In each wheel of a small rover, a turning sleeve carries the wheel round a fixed motor tube on two ball bearings, 40 x 52 x 7 mm, whose outer rings turn with it. Measured outboard from the tyre's middle plane, the bearings' outer faces lie at -20 and +20 mm with a loose spacer between the outer rings; a drive hub's 51.93 mm spigot closes on the outboard ring, and its flange seats at +28 mm with four M4 screws on a 62 mm circle. The fixed disc begins at -34 mm, the rim's bore is 88 mm, and the wheel brings up to 125 N upward, 100 N sideways at 55 mm radius and 4 N m of torque, in dry grit; six are needed a year.

The sideways push gives 100 N x 55 mm = 5.5 N m, which the bearings, 33 mm between centres, take as 167 N each. Stress is low, so the sleeve can be thin 6061-T6, turned from bar.

Both seats are one bore of 51.97 mm, cut in one chucking, so they can't be out of line. The bore is 0.03 mm under the rings because they turn under a load of fixed direction and would creep if loose. A 2 mm lip at the inboard end, bored 48.5 mm, stops the first ring. The other end is open, so bearings and spacer go in from there and the hub's spigot shuts them in.

The body is 56 mm outside, a 2 mm wall. A flange 70 mm across and 8 mm thick holds the four M4 threads. At 4 N m each screw carries only 4 / 0.031 / 4 = 32 N.

The part in build123d (millimetres):

```python
"""Hub sleeve."""

import math
from build123d import *

DOWN = (Align.CENTER, Align.CENTER, Align.MAX)
CUT = Mode.SUBTRACT
LEAD = 0.5  # lead-in chamfer of seats and spigots
WHEEL_BEARING = (40, 52, 7)  # 61808: bore, outside, width
WHEEL_SEAT = WHEEL_BEARING[1] - 0.03
BEARING_Z = 20
ABUT_R = 24.25
SLEEVE_R, SLEEVE_END, FLANGE_R, FLANGE_Z = 28, -22, 35, 28
HUB_SCREWS = [(31 * math.cos(math.radians(a)), 31 * math.sin(math.radians(a))) for a in (45, 135, 225, 315)]
_seat = WHEEL_SEAT / 2
SLEEVE_SECTION = [(ABUT_R, SLEEVE_END), (SLEEVE_R - LEAD, SLEEVE_END), (SLEEVE_R, SLEEVE_END + LEAD), (SLEEVE_R, BEARING_Z), (FLANGE_R, BEARING_Z), (FLANGE_R, FLANGE_Z - LEAD),
                  (FLANGE_R - LEAD, FLANGE_Z), (_seat + LEAD, FLANGE_Z), (_seat, FLANGE_Z - LEAD), (_seat, -BEARING_Z), (ABUT_R, -BEARING_Z)]


def half_section(points):
    with BuildSketch(Plane.XZ) as section:
        Polygon(*points, align=None)
    return section.sketch


def bored(d, depth, lead=0.0):
    """A flat-bottomed or through hole, with a lead-in if it is a seat."""
    Cylinder(d / 2, depth, align=DOWN, mode=CUT)
    if lead:
        Cone(d / 2, d / 2 + lead, lead, align=DOWN, mode=CUT)


with BuildPart() as sleeve:
    revolve(half_section(SLEEVE_SECTION), Axis.Z)  # seat 52 N7 for two 61808
    with Locations(*[(x, y, FLANGE_Z) for x, y in HUB_SCREWS]):
        bored(4, FLANGE_Z - BEARING_Z)

result = sleeve.part
```
